This is the body of a closed, fanless servo motor, and must hold the stator, join the two end shields and lead the heat out. Measured from the mounting flange's face, it fills the space from z = -12 to -184 mm; a stator 118 mm in diameter is bonded in at -133 to -17, both shields centre in the same diameter, and four M6 tie screws pass on a 64 mm radius, 22.5 degrees above and below the horizontal on both sides. The heads of four M8 mounting screws, 13 mm across on a 145 mm circle at 45 degrees, must stay free, and four 3.5 mm winding leads run back from the stator to an M16x1.5 socket with a 21 mm hexagon, at z = -168 on the underside, where the body may reach 90 mm from the axis. Peak torque is 26 N m; 160 a year.

Stator, leads and tie screws all run lengthwise, so one constant section can serve them. That suits an aluminium extrusion, sawn to 172 mm, faced, and bored to 118 mm right through for the stator and both shields.

The outside is an octagon, 130 mm across flats. Its slanted flats leave 72.5 - 6.5 - 65 = 1 mm beside the mounting screws' heads, and its corners give the tie screws' 6.6 mm holes their metal. Between bore and flats the wall is 6 mm.

A channel in the bore, 16 mm wide and 5 mm deep, takes the four leads side by side. Under a plain flat it would leave only 1 mm of wall. A rib, 26 mm wide and 11 mm high, therefore runs along the outside there. It raises the wall to 12 mm, gives the socket's thread its depth and its hexagon a flat seat, and lets the leads turn into the socket less sharply.

The channel runs out at both end faces, 64 mm from the axis. The shields end at 65 mm there, so each covers it by only 1 mm, which is too little to keep a closed motor tight. As each shield goes on, the last 3 mm of the channel, beside the shield's pilot, are therefore filled with silicone sealant. It is a neutral-curing one, as the acid that the common kind gives off would be shut in with the winding's copper. Whenever a shield comes off, its filling is cut out and renewed.

CAD program (CadQuery, mm):

```python
"""Large motor housing."""

import math
import cadquery as cq

LEAD_IN = 0.6
SOCKET_RIB_W = 26
SOCKET_FOOT = 16
SOCKET_PITCH = 1.5
SOCKET_THREAD = 7

frame = 130
front = 12
housing_length = 172
stator = 118
tie_clearance = 6.6
tie_r = 64
socket_z = -168
channel_width, channel_depth = 16, 5
rib = 11

rear_z = -front - housing_length
seat_y = -frame / 2 - rib


def polar(radius, angles):
    return [(radius * math.cos(math.radians(a)), radius * math.sin(math.radians(a))) for a in angles]


# octagonal section with the socket rib
a = frame / 2
b = frame / math.sqrt(2) - a
x = SOCKET_RIB_W / 2
section = [
    (a, -b), (a, b), (b, a), (-b, a), (-a, b), (-a, -b), (-b, -a),
    (-x, -a), (-x, seat_y), (x, seat_y), (x, -a),
    (b, -a),
]
housing = (
    cq.Workplane("XY", origin=(0, 0, rear_z))
    .polyline(section).close()
    .extrude(housing_length)
    .edges("|Z").fillet(2)
)

# stator bore with a lead-in at each end
housing = housing.faces(">Z").workplane(origin=(0, 0, 0)).hole(stator)
housing = housing.faces("|Z").edges(cq.selectors.RadiusNthSelector(-1)).chamfer(LEAD_IN)

# the sealant that fills its last 3 mm at each end is left out
channel_height = stator / 2 + channel_depth
lead_channel = (
    cq.Workplane("XY", origin=(0, -channel_height / 2, rear_z))
    .rect(channel_width, channel_height)
    .extrude(housing_length)
    .edges("|Z").fillet(1)
)
housing = housing.cut(lead_channel)

# tie screw holes
housing = (
    housing.faces(">Z").workplane(origin=(0, 0, 0))
    .pushPoints(polar(tie_r, (22.5, 157.5, 202.5, 337.5)))
    .hole(tie_clearance)
)

# a fine thread for the socket, drilled on into the hollow behind
wall = (frame - stator) / 2 + rib + 2
socket_seat = cq.Workplane("XZ", origin=(0, seat_y, socket_z))
socket_thread = socket_seat.circle(SOCKET_FOOT / 2).extrude(-SOCKET_THREAD)
socket_drill = (
    cq.Workplane("XZ", origin=(0, seat_y, socket_z))
    .circle((SOCKET_FOOT - SOCKET_PITCH) / 2)
    .extrude(-wall)
)
housing = housing.cut(socket_thread).cut(socket_drill)

result = housing
```
